This piece carries the spindle of a wafer turntable and passes vacuum into it from the side.

- Datum: spindle axis; heights from the underside of the plate it hangs from (mm)
- Plate above: 12 thick, bore 32, three M4 threads on a 49 circle
- Upper bearing 15×24×5, underside at +6; lower bearing 12×24×6, underside at -43
- Wave washer on the lower bearing's outer ring: 23.6 outside, 0.8 high at 30 N
- Two lip seals 15×21×4 on a 15 mm shaft, between the bearings; the vacuum, 60 kPa below atmosphere, lies between them
- Hose fitting M5 with a flat gasket, at -14, midway between two of the M4 threads
- Motor bracket below: its top at -40, with a round seat 28 across and 3.6 deep, and three M3 screws on a 33.5 circle, at the same angles as the M4 threads
- Belt pull on the spindle: 50 N at -63.5
- 60 rpm, dry clean air; 150 a year

The bearings' middles are 48.5 apart and the belt pulls 23.5 below the lower one, which therefore bears 50 × 72 / 48.5 = 74 N. That is light for 6061, so the form follows the seats.

Almost every face is round, so it is turned from bar. Both bearing seats are 24.01, each bored from its own end. The lower ring must slide under the washer's 30 N.

Behind each bearing a 21 mm seat, 6 deep, takes a seal. The seat's floor lies on the vacuum side, so the outside air presses the seal onto it, and at least 2 mm stay free between seal and bearing. Between the floors the bore is 17, clear of the shaft.

The 58 flange carries the M4 screws. A pilot of 31.96 above it and a spigot of 27.96, 3 high, at the foot centre the housing in the plate and the bracket on the housing.

On the 40 mm body a spot face 12 across gives the M5 gasket a flat seat. A 2.5 hole leads on to the bore.

The model, in OpenSCAD:

```openscad
// Spindle housing. Two bearing seats with the rotary vacuum joint between them
// z = 0 lies 31 above the brief's datum, the underside of the plate, which is DECK_Z here; x points to the hose fitting.

$fn = 96;
eps = 0.01;

// by thread diameter
PITCH = [[3, 0.5], [5, 0.8]];
TAP_DEPTH = [[3, 7.5], [5, 5.5]];  // blind holes
CLEAR = 4.5;  // M4
EDGE = 0.3;
LEAD_IN = 0.5;
SLIP = 0.02;
BASE_T = 19;
DECK_T = 12;
DECK_Z = -BASE_T - DECK_T;
UPPER_BEARING = [15, 24, 5];  // 6802: bore, outside, width; both have C3 play, shields and cleanroom grease
UPPER_Z = -25;
LOWER_BEARING = [12, 24, 6];  // 6901
LOWER_Z = -74;
PORT_Z = -45;
WAVE_WASHER = [19, 23.6, 0.8];
JOURNAL_TOP_Z = LOWER_Z + LOWER_BEARING[2];
SEAL_SEAT = 21;
HOUSING_D = 40;
HOUSING_TOP_Z = -19.5;
PILOT_D = 32;
SPIGOT_D = 28;
HOUSING_BORE = 17;
HOUSING_FLANGE_D = 58;
HOUSING_FLANGE_T = 6;
FLANGE_PCD = 49;
FOOT_PCD = 33.5;
PORT_FACE = 19;
SPOT_FACE_D = 12;
GALLERY_D = 2.5;
// H7: the preload seats the upper ring, and the lower one slides
UPPER_SEAT = UPPER_BEARING[1] + SLIP / 2;
LOWER_SEAT = LOWER_BEARING[1] + SLIP / 2;
SHOULDER_Z = JOURNAL_TOP_Z + WAVE_WASHER[2];
SEAL_SEAT_DEPTH = 6;
// the air outside presses each seal onto this floor
UPPER_SEAL_Z = UPPER_Z - SEAL_SEAT_DEPTH;
LOWER_SEAL_Z = SHOULDER_Z + SEAL_SEAT_DEPTH;
POST_L = 40;
BRACKET_TOP_Z = DECK_Z - POST_L;

flange_z = DECK_Z - HOUSING_FLANGE_T;


// Holes go down from z = 0.
module bored(d, depth) {
    translate([0, 0, -depth])
        cylinder(d = d, h = depth + eps);
}

module drilled(d, depth) {
    rotate_extrude()
        polygon([[0, eps], [0, -depth - 0.3 * d], [d / 2, -depth], [d / 2, eps]]);
}

module tapped(d) {
    pitch = lookup(d, PITCH);
    depth = lookup(d, TAP_DEPTH);
    drilled(d - pitch, depth + 3 * pitch);
    bored(d, depth);
}

module bolt_circle(pcd, z) {
    for (angle = [60, 180, 300])
        rotate([0, 0, angle])
            translate([pcd / 2, 0, z])
                children();
}

// The turned half section, with its chamfers.
module section() {
    pilot = PILOT_D / 2 - SLIP;
    spigot = SPIGOT_D / 2 - SLIP;
    body = HOUSING_D / 2;
    flange = HOUSING_FLANGE_D / 2;
    bore = HOUSING_BORE / 2;
    upper = UPPER_SEAT / 2;
    lower = LOWER_SEAT / 2;
    seal = SEAL_SEAT / 2;

    polygon([
        // outside, from the spigot up to the pilot
        [spigot - LEAD_IN, LOWER_Z],
        [spigot, LOWER_Z + LEAD_IN],
        [spigot, BRACKET_TOP_Z],
        [body - EDGE, BRACKET_TOP_Z],
        [body, BRACKET_TOP_Z + EDGE],
        [body, flange_z],
        [flange - EDGE, flange_z],
        [flange, flange_z + EDGE],
        [flange, DECK_Z - EDGE],
        [flange - EDGE, DECK_Z],
        [pilot, DECK_Z],
        [pilot, HOUSING_TOP_Z - LEAD_IN],
        [pilot - LEAD_IN, HOUSING_TOP_Z],
        // inside, from the upper seat down to the lower one
        [upper + LEAD_IN, HOUSING_TOP_Z],
        [upper, HOUSING_TOP_Z - LEAD_IN],
        [upper, UPPER_Z],
        [seal + EDGE, UPPER_Z],
        [seal, UPPER_Z - EDGE],
        [seal, UPPER_SEAL_Z],
        [bore, UPPER_SEAL_Z],
        [bore, LOWER_SEAL_Z],
        [seal, LOWER_SEAL_Z],
        [seal, SHOULDER_Z + EDGE],
        [seal + EDGE, SHOULDER_Z],
        [lower, SHOULDER_Z],
        [lower, LOWER_Z + LEAD_IN],
        [lower + LEAD_IN, LOWER_Z]
    ]);
}

module housing() {
    difference() {
        rotate_extrude()
            section();

        bolt_circle(FLANGE_PCD, DECK_Z)
            bored(CLEAR, HOUSING_FLANGE_T + eps);

        bolt_circle(FOOT_PCD, BRACKET_TOP_Z)
            rotate([180, 0, 0])
                tapped(3);

        translate([PORT_FACE, 0, PORT_Z])
            rotate([0, 90, 0]) {
                cylinder(d = SPOT_FACE_D, h = HOUSING_D / 2 - PORT_FACE + 1);
                tapped(5);
                bored(GALLERY_D, PORT_FACE);
            }
    }
}

housing();
```
